The rubber seal on each end of a linear guide block needs a stiff core that screws can clamp. Positions are (across, height) in mm from the rail's centreline and the bed.

- It lies flat on a plastic cap reaching ±24.6 across and from 2.5 to 16.6 high, with rubber moulded round its edges and over its face.
- The rail passes through: ±16.4 wide up to 9.3 high. A rubber lip needs 0.6 mm of free room all round it.
- Two M1.6 screws with 3.2 mm heads at (±22, 7.8) hold it.
- An M3 grease nipple, 4 mm across flats, seats on it at (0, 13).
- It must keep shut two wire grooves at height 5.6, which end 23.2 out, and cover screw heads of 3.2 mm at (±8, 12.6).
- The rubber must bond to it.
- 40,000 a year.

One flat arch does every job: two legs beside the rail and a web above it. It is blanked and pierced from 0.6 mm DC01 in a compound die, so holes and outline stay true to each other, then tumbled and phosphated for the bond.

The inner edge stands 1 mm off the rail's head, at 17.4 mm out and 10.3 mm high, which leaves the lip its 0.6 mm and some rubber over the steel. The outer edge is 0.6 mm inside the cap's, so rubber closes round it.

The legs are 6.6 mm wide and lie across the wire grooves; the web covers the sunk screw heads. Holes are 1.8 mm for the M1.6 screws and 3.2 mm for the nipple. The narrowest steel beside any hole is 1.1 mm. Corners are rounded 0.5 mm for the die.

CAD program (CadQuery, mm):

```python
"""Seal plate. The end seal's steel core, on which the screws and the nipple bear."""

import cadquery as cq

RAIL_H = 9.3
RIDGE_X = 16.4
RIDGE_Z = 7.8
UNDER = 2.5
CORNER = 1
ROOT_R = 0.5
SCREW_X = 22
SCREW_CLEAR = 1.8
CAP_W = 49.2
CAP_TOP = 16.6
PORT_Z = 13
PLATE_T, PLATE_INSET, PLATE_GAP, PORT_CLEAR = 0.6, 0.6, 1, 3.2
SIDES = (1, -1)
SCREWS = [(side * SCREW_X, RIDGE_Z) for side in SIDES]


def symmetric(*half):
    return [*half, *[(-x, z) for x, z in reversed(half)]]


def plate_corners():
    inner, outer, bottom = RIDGE_X + PLATE_GAP, CAP_W / 2 - PLATE_INSET, UNDER + PLATE_INSET
    return symmetric((inner, RAIL_H + PLATE_GAP), (inner, bottom), (outer - CORNER, bottom),
                     (outer, bottom + CORNER), (outer, CAP_TOP - PLATE_INSET))


result = (
    cq.Workplane("XZ")
    .polyline(plate_corners())
    .close()
    .extrude(PLATE_T)
    .edges("|Y")
    .fillet(ROOT_R)
    .pushPoints(SCREWS)
    .circle(SCREW_CLEAR / 2)
    .pushPoints([(0, PORT_Z)])
    .circle(PORT_CLEAR / 2)
    .cutBlind(PLATE_T)
)
```
